Guests send the serving robot away by touching a lit key beside the trays. This is the housing for that key, one on each side, 400 a year.

Take the middle of the housing on the steel hanger's face as datum, v up the housing, which leans 20° toward the robot's rear, w outward.
- Hanger: flat, 2 mm thick, with holes for 2.9 mm tapping screws at (±14, −30) and a lead hole of 12 mm at (0, −12). The hole's grommet stands 1.5 mm out of the face. Two M4 button heads stand 2.2 mm out of it inside the housing: one 10.9 mm toward the robot's front at v = 18.4, one 9.7 mm toward its rear at v = 25.9.
- Front: a 2 mm acrylic plate, 46 × 76 mm with 4 mm corners, and in its middle a translucent key, 22 mm across, lit from behind.
- Touch board: 36 × 42 × 1.6 mm, with screw holes at (±13.5, 0) for the same screws. It lies parallel to the key, 9 mm behind it, and needs 10 mm behind it for plug and leads. A conductive foam pad, 8 mm across, joins its middle to the key.

It stands out at most 30 mm. Expect firm presses, spilled drinks and wiping.

At 400 a year a small box does not earn a mould, so it is printed in ABS. It is open at the back and its front wall lies on the print bed, so walls and posts grow up from there without support.

The outline follows the acrylic plate, 46 by 76 mm, with 2 mm walls. The depth adds up from the front: a 2 mm wall and 7 mm posts put the board 9 mm behind the key. Behind the board 12.4 mm stay free to the hanger's face, so the case is 23 mm deep and stands out 25 mm with its plate. Over the lower of the hanger's two screw heads 10.2 mm stay, and over the grommet 10.9 mm, where 10 mm are needed. A case 21 mm deep would leave only 8.2 and 8.9 mm there.

An 18 mm window lets the light through and leaves a 2 mm ledge on which the key is bonded. The two mounting bosses run the full depth, so the screws pull them on to the hanger. Both pairs have 2.3 mm pilots. Those of the board come out at the front, where the acrylic covers them. Both mounting screws sit low, so the top end only leans on the hanger. Left dry, that joint would let a spilled drink run in behind the top edge and on to the board. So the rim gets a 3 mm bead of neutral-cure silicone along its top and both sides just before the case is screwed on; the bottom edge stays without, as a drain. A bead drawn along the outside afterwards would not do, because the case's top front corner stands about 1.5 mm above the hanger's upper edge and there is no face beside it. The top end is pressed home by hand, and what squeezes out is wiped off. Whoever needs to reach the board later cuts the bead with a thin blade and lays a new one.

The model, in build123d:

```python
"""Panel case."""

from build123d import *

SIDES = (1, -1)  # the two screws of a pair, either side of the middle
UP = (Align.CENTER, Align.CENTER, Align.MIN)
PANEL_W = 46
PANEL_L = 76
PANEL_H = 23  # leaves the board's plug and leads 10.2 over the hanger's screw head
PANEL_WALL = 2
PANEL_R = 4
PANEL_KEY = 22
PANEL_BOSS = 7
PANEL_POST = 7
PANEL_MOUNT = (28, -30)
TOUCH_PITCH = 27
TAPPING_PILOT = 2.3
PANEL_SCREWS = [(s * PANEL_MOUNT[0] / 2, PANEL_MOUNT[1]) for s in SIDES]
TOUCH_SCREWS = [(s * TOUCH_PITCH / 2, 0) for s in SIDES]
PANEL_DECK = PANEL_H - PANEL_WALL

with BuildPart() as case:
    with BuildSketch():
        RectangleRounded(PANEL_W, PANEL_L, PANEL_R)
    extrude(amount=PANEL_H)
    with BuildSketch():
        RectangleRounded(PANEL_W - 2 * PANEL_WALL, PANEL_L - 2 * PANEL_WALL, PANEL_R - PANEL_WALL)
    extrude(amount=PANEL_DECK, mode=Mode.SUBTRACT)  # open at the back; top and sides of the rim are sealed to the hanger with silicone
    Hole(PANEL_KEY / 2 - 2)  # the key is lit through this window
    for places, height in ((PANEL_SCREWS, PANEL_DECK), (TOUCH_SCREWS, PANEL_POST)):
        with Locations(*((x, y, PANEL_DECK - height) for x, y in places)):
            Cylinder(PANEL_BOSS / 2, height, align=UP)
            Cylinder(TAPPING_PILOT / 2, PANEL_POST + PANEL_WALL, align=UP, mode=Mode.SUBTRACT)

result = case.part
```
